- One plate at each end of a servomotor's magnet rotor. It closes the stack of sheets and offers metal that can be drilled away to balance the rotor.
- Shaft seat: steel, ground to 20.047 to 20.060 mm. The plate must stay put without any other hold.
- Core: 32 mm long. Magnets lie on it between radius 17 and 20.2 mm, and butt against the front plate while they are glued.
- The finished rotor is pushed through a stator bore of 42 mm.
- Axial room: in front, the plate fills the 2.5 mm between the shaft's 23 mm collar and the core. Behind the core the seat runs on for 3.5 mm, the last 0.5 mm of it a lead-in.
- The plate must not lead magnetic flux from pole to pole.
- 3,000 rpm; up to 145 °C; 3,000 plates a year.

Steel would short-circuit the magnets' ends, and aluminium would lose more of its grip as it warms. Brass C360 is non-magnetic, heavy enough for balancing and quick to turn from bar.

The bore is 20 H6 (20.000 to 20.013 mm), so on this seat the interference is 0.034 to 0.060 mm. From 20 to 145 °C brass outgrows steel by about 8.5e-6 x 125 x 20 = 0.021 mm. Pressing the plate on flattens some more off the two surfaces: 0.8 x (0.004 + 0.002) = 0.005 mm, for a bore of Ra 0.8 and a seat of Ra 0.4. So in the loosest pair 0.034 - 0.021 - 0.005 = 0.008 mm is left, and it grips. An H7 bore can be 0.008 mm wider, which uses all of that up: its loosest plate may come free when hot.

The outside is 39 mm. That covers most of the magnets' height, so they have a stop, and leaves 1.5 mm all round in the stator's bore. The plate is 2.5 mm thick, which allows shallow balancing holes without breaking through to the core. All edges have a 0.3 mm chamfer, which also leads the plate on to its seat.

CAD program (FreeCAD, mm):

```python
"""Balancing plate."""

import FreeCAD as App
import Part
from FreeCAD import Vector

EDGE = 0.3  # broken edges
CORE_BORE = 20  # H6, 20.000 to 20.013: the loosest plate still grips when hot
PLATE_D, PLATE_T = 39, 2.5


def half_section(points):
    """A half section from its (radius, z) corners, to be revolved about z."""
    corners = [Vector(r, 0, z) for r, z in points]
    return Part.Face(Part.makePolygon(corners + corners[:1]))


def tube_section(inside, outside, z0, z1, edge):
    a, b = inside / 2, outside / 2
    return half_section([(a + edge, z0), (b - edge, z0), (b, z0 + edge), (b, z1 - edge), (b - edge, z1), (a + edge, z1), (a, z1 - edge), (a, z0 + edge)])


plate = tube_section(CORE_BORE, PLATE_D, 0, PLATE_T, EDGE).revolve(Vector(0, 0, 0), Vector(0, 0, 1), 360)

result = plate
Part.show(result)
```
